- Support above a lagged 210 °C oven in a vial sampler; carries gas valves, needle unit and upper drives.
- Datum: carousel axis on the bench, x right, y rear. Underside: z 358.
- Pillars with Ø7.46 × 2.5 spigots, M5. Below: (-178,216), (-7,218), (-7,87), (-160,78). Above: (-180,171), (-110,231), (-20,209), (-9.5,100), pulling up to 130 N.
- Oven axis (-83.4,159.8): Ø15 turning shaft; Ø5.5 screw heads on R74 at 30°, 150°, 270°, driven from above; cut-out 32 × 19.4, removed upward, at +14,+50; probe, 8 across, at +46,+40; Ø12 lead grommet at R78.5, 65°.
- Needle body x -66.5 to -34.3, y 113.6 to 129.6, with a barb on its right side; M4 screws from above at (-66.8,99.6), (-28.8,99.6).
- Manifold, M4 from below: (-155,90), (-123,90).
- At z 371: cover screws M3, left faces x -192.4 at y 102 and -192.3 at y 148; rear face y 249, x -113 and -73. Cable clips M4: (-170,232), (-7.5,233).
- 600 yearly.

Most of this part is holes in one plane, with a few screw faces standing up from it. That suits laser-cut, folded sheet, and at 600 a year it needs no press tool. I choose 3 mm galvanised steel: an M3 thread gets six turns in it, so the cover tabs are tapped directly.

Five flanges, 20 mm high, carry the cover screws and cable clips. The eight pillar seats are reamed to 7.5 mm. With 0.04 mm of play on the spigots, they line up what stands above with what stands below.

The openings follow what passes through. The shaft turns in a 20 mm hole. Three 7 mm holes let a driver and the lid screws' heads through. The cut-out comes up through a 36 × 24 mm window. The needle body has a 56 × 22 mm window, 3 mm clear at front and back, with length left for the barb and its tube. Two clinch nuts under the plate take the needle unit's long screws.

CAD program (CadQuery, mm):

```python
"""Head deck."""

import math
import cadquery as cq

UP, AFT, WEST = (0, 0, 1), (0, 1, 0), (-1, 0, 0)
CLEAR = {3: 3.4, 4: 4.5, 5: 5.5, 6: 6.6}  # ISO 273 medium
CLINCH = {3: (4.2, 6.3, 1.5), 4: (5.4, 7.9, 2), 6: (8.7, 11, 4)}  # self-clinching nuts: hole, body, height


def polar(r, angle, about=(0, 0)):
    return about[0] + r * math.cos(math.radians(angle)), about[1] + r * math.sin(math.radians(angle))


def slope(angle):
    return math.tan(math.radians(angle))


def within(origin, points):
    return [(origin[0] + x, origin[1] + y) for x, y in points]


LEFT = -196
WALL = 3
DRAFT = 1
PLATE = 3  # decks
TOWER_W = 206
TOWER_X = LEFT + TOWER_W / 2
SEAM_Y = 121
DOOR_DEEP = 66.5
POCKET_R = 172
LOAD_ANGLE = 135
WELL_R = 54
LIFT = polar(POCKET_R, LOAD_ANGLE)
OVEN = polar(WELL_R, 45, LIFT)
NEEDLE = polar(WELL_R, -45, OVEN)
HEAD_DECK_Z = 358
BAND_ANGLE = 65
OVEN_TIE_R, OVEN_TIE_ANGLES = 74, (30, 150, 270)
OVEN_TIES = [polar(OVEN_TIE_R, a) for a in OVEN_TIE_ANGLES]
THERMOSTAT_AT = (14, 50)
LID_PROBE_AT = (46, 40)
PILLAR_SEAT_D = 7.5
OVEN_PILLARS = [(-178, 216), (-7, 218), (-7, 87), (-160, 78)]
HEAD_PILLARS = [(-180, 171), (-110, 231), (-20, 209), (-9.5, 100)]
TAB_X, TAB_Y, TAB_H, HEAD_FLANGE_Y = 99.4, 102, 20, 249  # tabs that carry the tower's covers
TAB_W, RELIEF_W, LID_WAY_D = 16, 3, 7
COVER_TAB_Y = 148
HEATER_TIES = [(-21.5, -22), (16.5, -22)]
MANIFOLD = (-131, 93)
VALVES_X = (-24, 8)
SIGNAL_CLIP, HEATER_CLIP = (12, 1.2, 10, 14), (7, 1, 10, 10.5)  # P-clips, which their bundles fill: bore, band, width, and from the bundle to the screw
TOWER_TRUNK_X, HEATER_TRUNK_X, DECK_BACKS = -156, -18, (226, 227)
SCREW_Z = HEAD_DECK_Z + 13
LEAD_BUSH = polar(78.5, BAND_ANGLE, OVEN)
LEAD_BUSH_D = 12


def flange(start, end, out, height=TAB_H, t=PLATE):
    """A square bend of inner radius t on the sheet's edge from start to end, which lies in the face that becomes the bend's outside."""
    plane = cq.Plane(origin=start, xDir=out, normal=cq.Vector(out).cross(cq.Vector(UP)))
    c = math.sqrt(0.5)
    return (
        cq.Workplane(plane)
        .moveTo(0, 0)
        .threePointArc((2 * t * c, 2 * t * (1 - c)), (2 * t, 2 * t))
        .lineTo(2 * t, height)
        .lineTo(t, height)
        .lineTo(t, 2 * t)
        .threePointArc((t * c, t * (2 - c)), (0, t))
        .close()
        .extrude((cq.Vector(end) - cq.Vector(start)).Length)
    )


def window(x, y, width, height, radius):
    return (
        cq.Workplane(origin=(x, y, HEAD_DECK_Z + PLATE / 2))
        .box(width, height, 3 * PLATE)
        .edges("|Z")
        .fillet(radius)
    )


# A plate of the tower's plan; its rear corners leave room for the cables
rear = HEAD_FLANGE_Y - 2 * PLATE
left, right = TOWER_X - TAB_X + 2 * PLATE, TOWER_X + TAB_X - 2 * PLATE
plate = (
    cq.Workplane(origin=(0, 0, HEAD_DECK_Z))
    .polyline([
        (right, 79), (right, 128), (5, 136), (5, 184), (right, 192), (right, DECK_BACKS[1]),
        (-22, DECK_BACKS[1]), (-50, rear), (-125, rear), (-142, DECK_BACKS[0]), (left, DECK_BACKS[0]), (left, 79),
    ])
    .threePointArc((TOWER_X, SEAM_Y - DOOR_DEEP + 5.5), (right, 79))
    .close()
    .extrude(PLATE)
)

# Holes and windows through the plate
for points, d in (
    (within(OVEN, OVEN_TIES), LID_WAY_D),  # with these screws and the pillars' out, head, block and lid lift off as one
    (OVEN_PILLARS + HEAD_PILLARS, PILLAR_SEAT_D),
    (within(MANIFOLD, [(x, -3) for x in VALVES_X]), CLEAR[4]),
    (within(NEEDLE, HEATER_TIES), CLINCH[4][0]),
    ([OVEN], 20),
    (within(OVEN, [LID_PROBE_AT]), 10),
    ([LEAD_BUSH], LEAD_BUSH_D),
):
    plate = plate.cut(cq.Workplane(origin=(0, 0, HEAD_DECK_Z)).pushPoints(points).circle(d / 2).extrude(PLATE))
plate = plate.cut(window(NEEDLE[0] + 3, NEEDLE[1], 56, 22, 3))
plate = plate.cut(window(OVEN[0] + THERMOSTAT_AT[0], OVEN[1] + THERMOSTAT_AT[1], 36, 24, 6))  # the cut-out comes out through it

# A tapped tab, between two reliefs, on which a side wall of the tower's cover is screwed
tab_x = LEFT + abs(SEAM_Y - COVER_TAB_Y) * slope(DRAFT) + WALL + 0.25 + 2 * PLATE
relief = (
    cq.Workplane(origin=(tab_x - 10, COVER_TAB_Y - TAB_W / 2 - RELIEF_W, HEAD_DECK_Z))
    .box(10 + RELIEF_W, TAB_W + 2 * RELIEF_W, PLATE, centered=False)
)
root = (
    cq.Workplane(origin=(tab_x, COVER_TAB_Y - TAB_W / 2, HEAD_DECK_Z))
    .box(RELIEF_W, TAB_W, PLATE, centered=False)
)
plate = plate.cut(relief).union(root)

for start, end, out in (
    ((left, TAB_Y - TAB_W / 2), (left, TAB_Y + TAB_W / 2), WEST),
    ((tab_x, COVER_TAB_Y - TAB_W / 2), (tab_x, COVER_TAB_Y + TAB_W / 2), WEST),
    ((TOWER_X - 29, rear), (TOWER_X + 29, rear), AFT),
    ((TOWER_TRUNK_X - 20, DECK_BACKS[0]), (TOWER_TRUNK_X + 4, DECK_BACKS[0]), AFT),  # for the cables' clips
    ((HEATER_TRUNK_X - 2, DECK_BACKS[1]), (HEATER_TRUNK_X + 16, DECK_BACKS[1]), AFT),
):
    plate = plate.union(flange((*start, HEAD_DECK_Z), (*end, HEAD_DECK_Z), out))

# Tapped holes in the tabs
side_holes = (
    cq.Workplane("YZ", origin=(LEFT, 0, 0))
    .pushPoints([(TAB_Y, SCREW_Z), (COVER_TAB_Y, SCREW_Z)])
    .circle(3 / 2)
    .extrude(10)
)
cover_holes = (
    cq.Workplane("XZ", origin=(0, HEAD_FLANGE_Y + 1, 0))
    .pushPoints([(TOWER_X - 20, SCREW_Z), (TOWER_X + 20, SCREW_Z)])
    .circle(3 / 2)
    .extrude(10)
)
clip_holes = (
    cq.Workplane("XZ", origin=(0, HEAD_FLANGE_Y, 0))
    .pushPoints([(TOWER_TRUNK_X - SIGNAL_CLIP[3], SCREW_Z), (HEATER_TRUNK_X + HEATER_CLIP[3], SCREW_Z)])
    .circle(4 / 2)
    .extrude(25)
)

result = plate.cut(side_holes).cut(cover_holes).cut(clip_holes)
```
